Inside an LC plug, a 1.249 mm ceramic ferrule needs a carrier that a spring pushes forward with up to 6.3 N, that can slide back 0.9 mm and that never turns. Taking the plug's front as zero, the ferrule's rear end lies at 4.7 mm; the housing offers a 90 degree conical seat, 1.8 mm across at 3.4 mm, and behind it a pocket that is a hexagon 2.95 mm across flats; the spring, 1.75 mm inside and 2.45 mm outside, bears at 5.6 mm, and a stop with a 2.7 mm bore waits at 6.5 mm. A 0.9 mm buffered fibre passes through to be bonded with epoxy, a soft tube of 1.25 mm bore must hold on from 8.6 mm backwards to keep that epoxy off the spring, and 1,000,000 carriers are needed a year.

Hexagon bar of 2.8 mm already has the shape that keeps the ferrule from turning, so the whole part is turned from free-cutting brass with no milling, then nickel plated. It floats 0.075 mm a side in its pocket, and the 45 degree front faces centre it on the seat each time the spring returns it.

The ferrule is pressed 1.3 mm deep into a 1.238 mm bore, 0.011 mm tight, with a small lead-in to start it straight. Behind that a 1.0 mm bore passes the buffer and leaves room for epoxy.

A 1.65 mm stem guides the spring from inside with 0.05 mm a side. The end is a barb for the soft tube: its 1.15 mm tip enters the 1.25 mm bore, the cone opens the tube to 1.45 mm, and the tube closes again on the 1.35 mm neck.

CAD program (CadQuery, mm):

```python
"""LC flange."""

from math import cos, radians
import cadquery as cq

EDGE = 0.2
LC_TIP = -1.8
LC_FERRULE_L = 6.5
LC_SEAT, LC_SEAT_BORE, LC_HEX, LC_CONE_D = 3.4, 1.238, 2.8, 1.8
LC_STEM_D = 1.65
LC_STEM_TO = 8.6
LC_SPRING_FROM = 5.6
FLANGE_BORE = 1.0
SEAT_LEAD = 0.1
SPIGOT_D, SPIGOT_L, BARB_D, BARB_L, BARB_TIP_D = 1.35, 1.5, 1.45, 0.5, 1.15


def core(*outline):
    """A round solid that is closed at both ends."""
    points = [(0, outline[0][1]), *[(d / 2, z) for d, z in outline], (0, outline[-1][1])]
    return cq.Workplane("XZ").polyline(points).close().revolve(360, (0, 0, 0), (0, 1, 0))


def hexagon(flats, start, end):
    return cq.Workplane("XY").workplane(offset=start).polygon(6, flats / cos(radians(30))).extrude(end - start)


def make_flange(flats, cone_d, front, seat_bore, floor, shoulder, stem_d, stem_to):
    """Of hexagon bar: a cone that the spring holds on the housing's seat, a stem that guides the spring, and the barb."""
    end, corners = stem_to + SPIGOT_L, flats / cos(radians(30)) + EDGE
    return (
        core((cone_d, front), (corners, front + (corners - cone_d) / 2), (corners, shoulder), (stem_d, shoulder), (stem_d, stem_to),
             (SPIGOT_D, stem_to), (SPIGOT_D, end - BARB_L), (BARB_D, end - BARB_L), (BARB_TIP_D, end))
        .intersect(hexagon(flats, front, end))
        .cut(core((seat_bore + 2 * SEAT_LEAD, front), (seat_bore, front + SEAT_LEAD), (seat_bore, floor), (FLANGE_BORE, floor), (FLANGE_BORE, end)))
    )


LC_FLANGE = (LC_HEX, LC_CONE_D, LC_SEAT, LC_SEAT_BORE, LC_TIP + LC_FERRULE_L, LC_SPRING_FROM, LC_STEM_D, LC_STEM_TO)

result = make_flange(*LC_FLANGE)
```
